The upper back of a cleaning robot needs a smooth cover that wraps round from one side to the other. Lengths are rearward from the drive axle, heights from the floor.
- It meets the front cover in an upright seam at 45.
- Its lower edge meets the side covers on a line from (45, 533) to (226, 795), then a door at about height 795.
- Its upper edge meets the hood on a slope of 0.32, from height 944 at the seam.
- A steel back plate at 196 has M5 threads at ±135 mm, heights 825 and 888. Weld scatter must be allowed for.
- On each side two round feet of the handle's sockets, up to 19 mm thick, pass to the frame at (107, 841) and (139, 866). The cover must not carry the handle's load.
- Room: 520 mm wide, and back to 300.
- 2,000 a year; wiped with disinfectant.

The cover is a deep U with a visible face, and 2,000 a year over several years can carry a tool. I mould it in ABS with a 3.5 mm wall. The skin leans in by 1.5° toward the tail, so the mould opens straight to the rear. The gate sits in the seam, where the front cover's edge adjoins it.

Four wells run in from the skin to the back plate, and the screw heads sit at their bottom on 3 mm floors. They are 11.5 mm wide and open outward by 1°. The holes are 6.6 mm for M5, which takes up the frame's scatter.

The handle's feet come in from the sides, across the mould's opening direction. Moulding those four holes would need slides, so they are drilled afterwards. At 20 mm they clear the feet all round, and the handle's load goes past the plastic into the frame. A 0.5 mm setback at the seam gives half of a 1 mm gap.

All four screws sit at the back, and on them alone each side of the U runs free for some 200 mm to the seam. With a side about 300 mm high and ABS at 2,300 MPa, a 20 N push at the seam bends it in by 20 x 200³ / (3 x 2,300 x 1,072), or about 22 mm. So I ask the frame's designer for an upright fin of 3 mm steel on each side, which backs the wall from inside at 55, from height 560 to 925. It is welded to the frame's side, whose outer face lies 181 mm from the middle, above and below the window there. It stands out 60 mm at its foot and 27 mm at its top, and its edge follows the wall 3 mm inside it. A 2 mm EPDM edge trim leaves 1 mm for the frame's scatter. The same push then closes that 1 mm and bends the 10 mm ahead of the fin by 20 x 10² x 200 / (3 x 2,300 x 357), or about 0.2 mm, if only 100 mm of the height takes it: 1.2 mm in all, plus the little that the rubber gives. The lower corner runs to a point 29 mm from the fin's foot. There the push bends the point by 20 x 29³ / (2 x 2,300 x 64), or about 1.7 mm, and twists the side by some 0.8 mm more, so with the 1 mm gap the corner gives about 3.5 mm. Two single spacers, at heights 600 and 870, would let the wall between them in by 20 x 270³ / (48 x 2,300 x 357), or about 10 mm. I don't screw through the wall there: it leans in by 4° to 6°, so a flat head would bear on one edge and could crack ABS that is wiped with disinfectant, and it would stand out on the smooth face.

The part in FreeCAD (millimetres):

```python
"""Rear shell."""

import math

import FreeCAD as App
import Part
from FreeCAD import Vector

SIDES = (1, -1)  # the robot's left, then its right
Y = Vector(0, 1, 0)
COVER_HOLE_D = 6.6  # the covers' M5 screws have play for the drift of the weldment
BACK_Y, TAIL_PLATE_Y = 196, 296  # rear faces of the back plate and the tail plate
SHELF_Z = 348
HULL = [(160, 268, -310, 322), (620, 243, -284, 297), (1080, 197, -186, 246)]
SEAM_Y = 45  # the widest line, where front and rear shell meet
FULLNESS = (0.7, 0.81)
WALL, SEAT_T, SEAM_GAP, DRAFT = 3.5, 3, 1.0, 1.5  # SEAT_T: the floor of a screw's well
HEM_Z = 198  # height at which the slanted seam's line starts, at SASH_Y
RIM_Y = -243
RIM_Z = 852
RIM_SLOPE = 0.32
SASH_Y, SASH_SLOPE = -186, 1.45  # the slanted seam behind the front shell
DOOR_EDGE = [(118, HEM_Z), (226, 460), (226, 795)]  # between side cover and rear door
REAR_SCREWS = [(135, 825), (135, 888)]  # x, z
HANDLE_X = 233
HANDLE_ROOT = (118, 850)
HANDLE_TILT = 38
SOCKET_SCREWS = (-14, 26)
FOOT_HOLE_D = 20


def sin(a):
    return math.sin(math.radians(a))


def cos(a):
    return math.cos(math.radians(a))


def tan(a):
    return math.tan(math.radians(a))


def peg(d, origin, way, length, draft=0):
    """A cylinder, or with draft a cone that widens along its way."""
    if draft:
        return Part.makeCone(d / 2, d / 2 + length * tan(draft), length, origin, way)
    return Part.makeCylinder(d / 2, length, origin, way)


def pairs(points):
    return [(s * x, y) for x, y in points for s in SIDES]


def side_bores(x, points, d, depth=12):
    return [peg(d, Vector(s * (x + 1), y, z), Vector(-s, 0, 0), depth + 1) for s in SIDES for y, z in points]


def hull_at(z, depth=0):
    """Half width, nose and tail of the shell at a height, at a depth under its skin."""
    t = (z - HULL[1][0]) / (HULL[2][0] - HULL[1][0])
    half, nose, tail = (b + t * (c - a) / 2 + t * t * (a - 2 * b + c) / 2 for a, b, c in zip(*(row[1:] for row in HULL)))
    return half - depth, nose + depth, tail - depth


def quarter(half, reach, fullness):
    """The four poles of a quarter oval, from its widest line to its end; it leans in by the draft."""
    lean = tan(DRAFT) * abs(reach)
    return [(half, 0), (half - lean * fullness, reach * fullness), ((half - lean) * fullness, reach), (0, reach)]


def oval(half, nose, tail, z):
    """A plan outline at a height."""
    front, rear = quarter(half, nose - SEAM_Y, FULLNESS[0]), quarter(half, tail - SEAM_Y, FULLNESS[1])
    edges = []
    for s, poles in [(1, rear), (-1, rear[::-1]), (-1, front), (1, front[::-1])]:
        curve = Part.BezierCurve()
        curve.setPoles([Vector(s * x, SEAM_Y + y, z) for x, y in poles])
        edges.append(curve.toShape())
    return Part.Wire(edges)


def hull(depth=0.0):
    return Part.makeLoft([oval(*hull_at(z, depth), z) for z, *_ in HULL], True, False, False, 8)


def rim_z(y):
    return RIM_Z + (y - RIM_Y) * RIM_SLOPE


def sash_z(y):
    return HEM_Z + (y - SASH_Y) * SASH_SLOPE


def cup(seat, way, depth, d=11.5):
    """The well of a cover screw, from its seat outward, as it lies at a depth under the skin."""
    depth = min(depth, SEAT_T)
    return peg(d + 2 * depth, seat - way * depth, way, 125, 1)


def through(outline):
    """All that lies within an outline in side view."""
    points = [Vector(-350, y, z) for y, z in outline]
    return Part.Face(Part.makePolygon(points + points[:1])).extrude(Vector(700, 0, 0))


REAR_EDGE = [(DOOR_EDGE[2][0], sash_z(DOOR_EDGE[2][0])), (SEAM_Y + SEAM_GAP / 2, sash_z(SEAM_Y) + 1), (SEAM_Y + SEAM_GAP / 2, rim_z(SEAM_Y))]
REAR_ZONE = [(340, REAR_EDGE[0][1] + 2), *REAR_EDGE, (340, rim_z(340))]


def seat_y(z):
    """Where a rear cover screw meets the frame."""
    return TAIL_PLATE_Y if z < SHELF_Z else BACK_Y


def rear_cups(points, depth):
    return [cup(Vector(x, seat_y(z) + SEAT_T, z), Y, depth) for x, z in pairs(points)]


def rear_holes(points):
    return [peg(COVER_HOLE_D, Vector(x, seat_y(z) - 2, z), Y, 8) for x, z in pairs(points)]


def rear_form(depth):
    return hull(depth).cut(rear_cups(REAR_SCREWS, depth))


SOCKET_POINTS = [(HANDLE_ROOT[0] + v * cos(HANDLE_TILT), HANDLE_ROOT[1] + v * sin(HANDLE_TILT)) for v in SOCKET_SCREWS]


def moulded_rear_shell():
    shell = rear_form(0).common(through(REAR_ZONE))
    shell = shell.cut(rear_form(WALL))
    return shell.cut(rear_holes(REAR_SCREWS))


result = moulded_rear_shell()
result = result.cut(side_bores(HANDLE_X, SOCKET_POINTS, FOOT_HOLE_D, 50))  # for the handle sockets' feet
Part.show(result)
```
